- Rotor shaft and output of a servo motor, up to 7,000 rpm.
- Datum: the motor's mounting face; plus is toward the rear.
- Output: 16 j6, from -40 mm to -2.9 mm, with a 5 x 5 x 25 key flush with the tip and an M5 centre thread.
- Front bearing, 17 mm bore: 6.2 to 20.2 mm. Only its fit may hold it against a push toward the motor's rear.
- Rotor core, 22 mm bore, with an end ring each side: 28 to 111.6 mm. Two 3 x 3 x 72 keys, opposite each other, centred at 69.8 mm.
- Brake hub, 19 mm bore, pressed on: 119.6 to 129.6 mm, 6.6 N m.
- Rear bearing, 15 mm bore: 157 to 168 mm.
- Encoder: 1:3 cone, 9 mm at its mouth at 172 mm, and an M4 screw.
- Loads: 500 N radial at -20 mm; 11.15 N m.
- 10,000 a year.

Both bearings, the core, the hub and the encoder must run true to one another, so the shaft is turned in C45 and its outer seats are ground between centres in one holding. The tail has its own 60° centre seat ahead of the encoder's cone, so the cone isn't worn by the machine's centre.

A 24 mm collar between front bearing and rotor is the largest diameter. The seats step down from it both ways, so each piece slides over the smaller ones and both neighbours have a stop.

The worst bending is at the front bearing: 500 N x 33 mm = 16.6 N m, or 34 MPa in 17 mm.

That seat is 17.01 mm, and the hub's 19.04 mm, so both grip by fit. The core's seat is 21.94 mm, which leaves room for retaining compound; its two keyways are opposite each other for balance. The output keyway is 3.05 mm deep.

The part in CadQuery (millimetres):

```python
"""Shaft."""

import math
import cadquery as cq

LEAD_IN, HOLE_LEAD_IN = 0.5, 0.3
PITCH = {2.5: 0.45, 3: 0.5, 4: 0.7, 5: 0.8}
RELIEF_H = 2.87
FRONT_BEARING = (17, 47, 14)  # 6303
FRONT_BEARING_AT = 6.2
FRONT_BEARING_END = FRONT_BEARING_AT + FRONT_BEARING[2]
SECTIONS = 3
CORE_SHEET_T, SECTION_SHEETS = 1.2, 21  # the rotor's flux is steady, so its sheets are thicker
SECTION_L = SECTION_SHEETS * CORE_SHEET_T
STACK_L = SECTIONS * SECTION_L
STACK_AT = 32
STACK_END = STACK_AT + STACK_L
SHAFT_D, SHAFT_OUT, LAND_D = 16, 40, 16.94  # IEC 60072 shaft end 16 j6 x 40
KEY = (5, 5, 25)
KEYWAY_W = 4.98
KEYWAY_DEPTH = 3.05
TIP_THREAD, TIP_THREAD_DEPTH, TIP_HOLE_DEPTH, TIP_CENTRE = 5, 12.5, 17, 6.4
BEARING_FIT, PRESS_FIT = 0.01, 0.04
COLLAR_D, CORE_BORE, HUB_BORE, TAIL_D, SHAFT_END = 24, 22, 19, 14, 172
CORE_SEAT = CORE_BORE - 0.06  # leaves room for retaining compound
CORE_KEY, CORE_KEYWAY_W, CORE_KEYWAY_DEPTH = (3, 3, 72), 2.98, 1.8  # two, opposite for balance
RING_T = 4
TAPER_D, TAPER_L, TAPER_TIP_D = 9, 7.5, 6.5  # encoder cone 1:3
TAIL_CENTRE = 10  # a 60 degree seat ahead of the cone takes the tailstock and the grinder's centre
TAIL_THREAD, TAIL_THREAD_DEPTH, TAIL_HOLE_DEPTH = 4, 18, 22
BRAKE_L = 23
BRAKE_END = 157
BRAKE_AT = BRAKE_END - BRAKE_L
BRAKE_GAP = 0.15
ARMATURE_T = 3.8
ARMATURE_AT = BRAKE_AT - BRAKE_GAP - ARMATURE_T
HUB_L = 10
HUB_AT = ARMATURE_AT - 0.5 - HUB_L
REAR_BEARING, REAR_BEARING_AT = (15, 35, 11), BRAKE_END  # 6202
REAR_BEARING_END = REAR_BEARING_AT + REAR_BEARING[2]


def tan(angle):
    return math.tan(math.radians(angle))


def section(*corners):
    """A half section through (radius, z), revolved about z."""
    return cq.Workplane("XZ").polyline(corners).close().revolve(360, (0, 0, 0), (0, 1, 0))


def tapped_hole(thread, tapped, depth):
    """A blind hole from z = 0 down, with lead-in and drill point."""
    r, wide = (thread - PITCH[thread]) / 2, thread / 2
    return section((0, 0), (wide + HOLE_LEAD_IN, 0), (wide, -HOLE_LEAD_IN), (wide, -tapped), (r, -tapped),
                   (r, -depth), (0, -depth - r / tan(70)))


ROTOR_AT, ROTOR_END = STACK_AT - RING_T, STACK_END + RING_T
HUB_END = HUB_AT + HUB_L
CORE_KEY_AT, CORE_KEY_R = STACK_AT + STACK_L / 2, CORE_SEAT / 2 - CORE_KEYWAY_DEPTH
KEYWAY_END = KEY[2] + KEYWAY_W / 2 - SHAFT_OUT
SHAFT_STEPS = [(SHAFT_D, -RELIEF_H), (LAND_D, FRONT_BEARING_AT - 0.5), (FRONT_BEARING[0] + BEARING_FIT, FRONT_BEARING_END), (COLLAR_D, ROTOR_AT),
               (CORE_SEAT, ROTOR_END + 1), (CORE_BORE - 0.5, HUB_AT), (HUB_BORE + PRESS_FIT, HUB_END + 1), (HUB_BORE - 0.2, REAR_BEARING_AT),
               (REAR_BEARING[0] + BEARING_FIT, REAR_BEARING_END + 0.5), (TAIL_D, SHAFT_END)]


def shaft_profile():
    """(radius, z) from tip to tail; every step has a lead-in."""
    points = [(SHAFT_D / 2 - LEAD_IN, -SHAFT_OUT), (SHAFT_D / 2, LEAD_IN - SHAFT_OUT)]
    for (d, end), (after, _) in zip(SHAFT_STEPS, SHAFT_STEPS[1:]):
        r, next_r = d / 2, after / 2
        step = abs(next_r - r)
        if step < 0.6:
            points += [(r, end), (next_r, end + LEAD_IN)] if next_r > r else [(r, end - LEAD_IN), (next_r, end)]
        elif next_r > r:
            points += [(r, end), (next_r - 0.3, end), (next_r, end + 0.3)]
        else:
            points += [(r, end - 0.3), (r - 0.3, end), (next_r, end)]
    return points + [(TAIL_D / 2, SHAFT_END - LEAD_IN), (TAIL_D / 2 - LEAD_IN, SHAFT_END)]


shaft = section((0, -SHAFT_OUT), *shaft_profile(), (0, SHAFT_END))

tip, rearward = cq.Vector(0, 0, -SHAFT_OUT), cq.Vector(0, 0, 1)
tip_hole = tapped_hole(TIP_THREAD, TIP_THREAD_DEPTH, TIP_HOLE_DEPTH).rotate((0, 0, 0), (1, 0, 0), 180)
shaft = (
    shaft.cut(tip_hole.translate((0, 0, -SHAFT_OUT)))
    .cut(cq.Workplane(obj=cq.Solid.makeCone(TIP_CENTRE / 2, 0, TIP_CENTRE / 2 / tan(30), tip, rearward)))
)

# cone and thread for the encoder
tail, forward = cq.Vector(0, 0, SHAFT_END), cq.Vector(0, 0, -1)
shaft = (
    shaft.cut(tapped_hole(TAIL_THREAD, TAIL_THREAD_DEPTH, TAIL_HOLE_DEPTH).translate((0, 0, SHAFT_END)))
    .cut(cq.Workplane(obj=cq.Solid.makeCone(TAPER_D / 2, TAPER_TIP_D / 2, TAPER_L, tail, forward)))
    .cut(cq.Workplane(obj=cq.Solid.makeCone(TAIL_CENTRE / 2, 0, TAIL_CENTRE / 2 / tan(30), tail, forward)))
)

keyway = (
    cq.Workplane("XZ", origin=(0, SHAFT_D / 2 - KEYWAY_DEPTH, -SHAFT_OUT))
    .slot2D(2 * (KEYWAY_END + SHAFT_OUT), KEYWAY_W, 90)
    .extrude(-SHAFT_D)
)
shaft = shaft.cut(keyway)

for side in (-1, 1):  # keyways for the core
    core_keyway = (
        cq.Workplane("XZ", origin=(0, -side * CORE_KEY_R, CORE_KEY_AT))
        .slot2D(CORE_KEY[2] + 0.2, CORE_KEYWAY_W, 90)
        .extrude(side * CORE_KEY[1])
    )
    shaft = shaft.cut(core_keyway)

result = shaft
```
